Spray and slush must be kept off the gearmotor behind a spreader's hopper, and this cover does it. Datums are the left side plate's outer face, the hopper's upright rear wall and its foot.

The motor reaches 310 mm to the right of the plate, within 80 mm of an axis that lies 157 mm behind the wall and 357 mm up. A cable conduit, 54 mm in diameter, leaves the wall 325 mm to the right and 413 mm up, and must be covered too. Below the motor the hopper has a shoulder that falls rearward at 35°, from 340 mm up at the wall.

M8 nuts wait in the wall at 23, 183 and 343 mm to the right, 469 mm up. Two more are in the side plate's rear flange, whose face is 253 mm behind the wall, at 21 mm to the right, 248 and 362 mm up. The side plate closes the left end up to 448 mm. The cover must come off with the hopper full. 200 a year.

The side plate already closes the left end and the hopper the front, so the cover needs only a top, a back and a right end. I fold them from 2 mm S235 on the press brake; spray is its only load.

A flange stands up against the wall for three bolts. From it the top runs back 450 mm above the foot, slopes down at 45° and becomes the back, which lies on the side plate's flange and takes the other two bolts. All five 9 mm holes are reached from outside, so the hopper can stay full.

The cover is 358 mm long. That takes its end panel just past the conduit, whose far side is at 352 mm. The panel is bent round from the back and welded to the top at the corner. Its lower edge follows the shoulder with a gap of about 3.5 mm, so that it does not rub the paint. The underside is open behind the shoulder, so water drains and the motor gets air. It is powder coated after welding.

The model, in CadQuery:

```python
"""Motor cover, drawn in the hopper's place.

x runs to the right from the hopper's middle, y forward and z up from its foot.
The left side plate's outer face is at x = -511, the upright wall's rear face at y = 105.
"""

from math import cos, radians, sin, tan
import cadquery as cq


def way(angle):
    return cq.Vector(cos(radians(angle)), sin(radians(angle)))


def meet(p, a, q, b):
    """Where the line through p at angle a crosses the line through q at angle b."""
    return p + way(a) * ((q - p).dot(way(b + 90)) / way(a).dot(way(b + 90)))


THIN = 2
SHEET = 3
M8 = 9
WIDTH = 1016
OUTSIDE = WIDTH / 2 + SHEET
UPRIGHT = 105
BACK = -61
LEFT_BACK = -148
SHOULDER = 35
HIP = cq.Vector(BACK + SHEET / 2, 223)
SEAM = 0.5  # gap of a butt weld
COVER_END, COVER_TOP, COVER_LOW, COVER_FLANGE, COVER_CHAMFER = -153, 450, 234, 32, 46
COVER_BOLT_X, COVER_BOLT_Z, COVER_SIDE_X, COVER_SIDE_Z = (-488, -328, -168), 469, -490, (248, 362)


def section(plane, points, t):
    """Section of bent sheet about its middle line."""
    points = [cq.Vector(*p) for p in points]
    first = (points[1] - points[0]).normalized()
    strip = plane.moveTo(points[0].x - first.y * t / 2, points[0].y + first.x * t / 2)
    for path in (points, points[::-1]):  # up one side and back along the other
        ways = [(q - p).normalized() for p, q in zip(path, path[1:])]
        outs = [cq.Vector(-w.y, w.x) * (t / 2) for w in ways]
        for i, corner in enumerate(path[1:-1]):
            reach = 1.5 * t * tan(ways[i].getAngle(ways[i + 1]) / 2)
            start = corner - ways[i] * reach + outs[i]
            end = corner + ways[i + 1] * reach + outs[i + 1]
            strip = strip.lineTo(start.x, start.y).tangentArcPoint((end.x, end.y), relative=False)
        end, across = path[-1] + outs[-1], path[-1] - outs[-1]
        strip = strip.lineTo(end.x, end.y).lineTo(across.x, across.y)
    return strip.wire()


front, back, inner = UPRIGHT - THIN / 2, LEFT_BACK - THIN / 2, COVER_TOP - THIN / 2 - SEAM
knee, edge = COVER_TOP - COVER_CHAMFER, LEFT_BACK + THIN
shoulder = HIP + way(SHOULDER + 90) * 5

cover = section(
    cq.Workplane("YZ", origin=(-OUTSIDE, 0, 0)),
    ((front, COVER_TOP + COVER_FLANGE), (front, COVER_TOP), (back + COVER_CHAMFER, COVER_TOP), (back, knee), (back, COVER_LOW)),
    THIN,
).extrude(COVER_END + OUTSIDE)

# room for the end panel's bend
room = section(
    cq.Workplane("YZ", origin=(COVER_END, 0, 0)),
    ((back, COVER_LOW), (back, knee), (back + 4, knee + 4)),
    THIN,
).extrude(-2 * THIN)

flange = section(
    cq.Workplane("XY", origin=(COVER_END - 2 * THIN, back, COVER_LOW)),
    ((-THIN, 0), (1.5 * THIN, 0), (1.5 * THIN, 2.5 * THIN)),
    THIN,
).extrude(knee - 2 * THIN - COVER_LOW)

# end panel
panel = (
    cq.Workplane("YZ", origin=(COVER_END - THIN, 0, 0))
    .polyline([
        (edge, COVER_LOW),
        meet(shoulder, SHOULDER, cq.Vector(0, COVER_LOW), 0).toTuple(),
        meet(shoulder, SHOULDER, cq.Vector(front, 0), 90).toTuple(),
        (front, inner),
        (LEFT_BACK + COVER_CHAMFER, inner),
        (edge + 6, inner - COVER_CHAMFER + 8),
        (edge + 2, knee - 2 * THIN),
        (edge, knee - 2 * THIN),
    ])
    .close()
    .extrude(THIN)
)

top_holes = (
    cq.Workplane("XZ", origin=(0, front, 0))
    .pushPoints([(x, COVER_BOLT_Z) for x in COVER_BOLT_X])
    .circle(M8 / 2)
    .extrude(THIN, both=True)
)
side_holes = (
    cq.Workplane("XZ", origin=(0, back, 0))
    .pushPoints([(COVER_SIDE_X, z) for z in COVER_SIDE_Z])
    .circle(M8 / 2)
    .extrude(THIN, both=True)
)

result = cover.cut(room).union(flange).union(panel).cut(top_holes).cut(side_holes)
```
